Six blades stand on the disc of a suction fan, with their far edges free. Tie those edges together.

From the fan's axis, the blades' free edges run from a radius of 87 mm out to 293 mm, all in one plane. The blades are 3 mm steel, 160 mm high. Beyond that plane, 23 mm away, lies the casing's wall with its air inlet, a round hole 420 mm across. The finished fan wheel is lifted in and out through a 632 mm opening at the other end.

It turns at 2,000 rpm in air full of wet leaves and bits of cane. We build 600 of these fans a year.

The tie must join all six blades and leave the inlet open, so it is a flat ring. I cut it from 4 mm S355, which welds to the steel blades, and paint the finished wheel.

Its hole is 420 mm, the same as the casing's inlet, so it takes nothing from the air's way in. Outside it measures 620 mm. That is 17 mm beyond the blades' tips, room for a weld round each tip, and it passes the 632 mm opening with 6 mm to spare all round. At 4 mm thick it stays 19 mm off the casing's wall, so leaves can pass without jamming.

At 2,000 rpm the ring's own pull is about 7,850 x 209² x 0.31² = 33 MPa, a tenth of the yield.

The model, in CadQuery:

```python
"""Fan ring. Ties the blades' free edges together."""

import cadquery as cq

IMPELLER = 620
FAN_EYE = 420

outside = IMPELLER
inside = FAN_EYE
length = 4

result = cq.Workplane("XY").circle(outside / 2).circle(inside / 2).extrude(length)
```
